Fuses in a closed 690 V switch must stay visible, and a 5 mm test probe must reach both ends of each only when someone wants it to; a sliding window does both, and 30,000 are needed a year. From the fuses' middle, the lid has a recess from 65 mm below to 71 mm above, 182 mm wide, with a front that is flat to 63 mm each side and then falls 16 mm in 56, and its 6.5 mm probe holes lie at 0 and 57 mm each side, 56 mm above and 49.5 mm below. On each side of the lid a rail from 0.1 to 16.9 mm above the middle stands out 1.1 mm, a stud from 11.4 to 16.6 mm below offers a detent, and at the upper right a button 28.2 mm high, starting 69 mm from the centre, moves 3.5 mm inward.

Clear, tough and flame-retardant means polycarbonate, moulded with an even 2 mm wall. The window is 128 mm long in a recess of 136, which leaves 8 mm of travel. Its six 6.5 mm holes sit 8 mm above the lid's, so they miss them by 1.5 mm when shut and line up when the window is pulled down.

The skirts snap over the rails, which run in slots 25 mm long; the recess's ends stop the travel both ways, 0.1 mm before the slots' ends would. A finger cut from each skirt, 3 mm high, has a 1 mm bump 18 mm from its root. Passing the stud lifts it 0.8 mm, a strain of 3 x 3 x 0.8 / (2 x 18²) = 1.1%, which polycarbonate stands.

The upper right corner is cut away for the button and its stroke.

The part in CadQuery (millimetres):

```python
"""Window, drawn lying: X across, Y up the lid from the fuses' middle, Z outward from the plate that the switch is mounted on."""

import cadquery as cq

HALF, FRONT, FACET_X, FACET_DROP = 91, 110.5, 63, 8
THIN = 2
ROUND = 1
DRAFT = 0.5
PITCH = 57
POLES = (-PITCH, 0, PITCH)
RIM = 72
BAND_Y = -65
BROW_Y = 71
TRAY_Y = 42
SLIDE, PROBE_YS, PROBE_D, PROBE_SINK = 8, (64, -41.5), 6.5, 9
SKIRT_Z, SLOT_Z, RAIL_SLOT, CLICK_SLOT = 73.6, (76.6, 79.4), (0, 25), (-28, -4)  # the guides are open slots
CLICK_Y = -10
CLICK = (3, 1)
SLIDER_X = (-65.5, 69)
STROKE = 3.5


def about(width, middle=0):
    return middle - width / 2, middle + width / 2


def both_sides(half):
    return [(-x, z) for x, z in reversed(half)] + half


def pad(xs, ys, zs):
    """A rectangle at the first Z, extruded with draft to the second."""
    return (
        cq.Workplane("XY", origin=(sum(xs) / 2, sum(ys) / 2, zs[0]))
        .rect(xs[1] - xs[0], ys[1] - ys[0])
        .extrude(zs[1] - zs[0], taper=DRAFT)
    )


def faceted(depth, xs, ys):
    """A drafted block whose top lies so deep under the lid's three front facets, with rounded eaves."""
    top = FRONT - depth
    eave = 2 * HALF - FACET_X
    facets = (
        cq.Workplane("XZ", origin=(0, ys[1] + 1, 0))
        .polyline(both_sides([(FACET_X, top), (eave, top - 2 * FACET_DROP), (eave, 0)]))
        .close()
        .extrude(ys[1] - ys[0] + 2)
    )
    return (
        pad(xs, ys, (SKIRT_Z, FRONT + 1))
        .intersect(facets)
        .edges("|Y")
        .edges("not <Z")
        .edges("<X or >X")
        .fillet(ROUND)
    )


window_room = faceted(THIN, about(2 * (HALF - THIN)), about(4 * BROW_Y))
window = faceted(0, (-HALF, HALF), (BAND_Y + SLIDE, BROW_Y)).cut(window_room)

for x in (-HALF, HALF - THIN):
    click = (
        cq.Workplane("YZ", origin=(x, 0, 0))
        .polyline([(CLICK_Y + y, SKIRT_Z - z) for y, z in both_sides([(0.5, CLICK[1]), (CLICK[0] / 2, 0)])])
        .close()
        .extrude(THIN)
    )
    window = window.union(click)

window = (
    window.copyWorkplane(cq.Workplane("XY", origin=(0, 0, FRONT)))
    .pushPoints([(x, PROBE_YS[0]) for x in POLES])
    .cskHole(PROBE_D, PROBE_SINK, 90)
    .copyWorkplane(cq.Workplane("XY", origin=(0, 0, FRONT)))
    .pushPoints([(x, PROBE_YS[1]) for x in POLES])
    .hole(PROBE_D)
)

# Slot for the lid's rail, and a sprung finger with the detent
rail_slot = (
    cq.Workplane("YZ")
    .center(sum(RAIL_SLOT) / 2, sum(SLOT_Z) / 2)
    .rect(RAIL_SLOT[1] - RAIL_SLOT[0], SLOT_Z[1] - SLOT_Z[0])
    .extrude(HALF, both=True)
)
click_slot = (
    cq.Workplane("YZ")
    .polyline([
        (CLICK_SLOT[0], SLOT_Z[0]),
        (CLICK_Y + CLICK[0], SLOT_Z[0]),
        (CLICK_Y + CLICK[0], RIM),
        (CLICK_SLOT[1], RIM),
        (CLICK_SLOT[1], SLOT_Z[1]),
        (CLICK_SLOT[0], SLOT_Z[1]),
    ])
    .close()
    .extrude(HALF, both=True)
)
window = window.cut(rail_slot).cut(click_slot)
window = window.cut(pad((SLIDER_X[1] - STROKE - 0.5, HALF + 1), (TRAY_Y, BROW_Y + 1), (FRONT, RIM)))

result = window
```
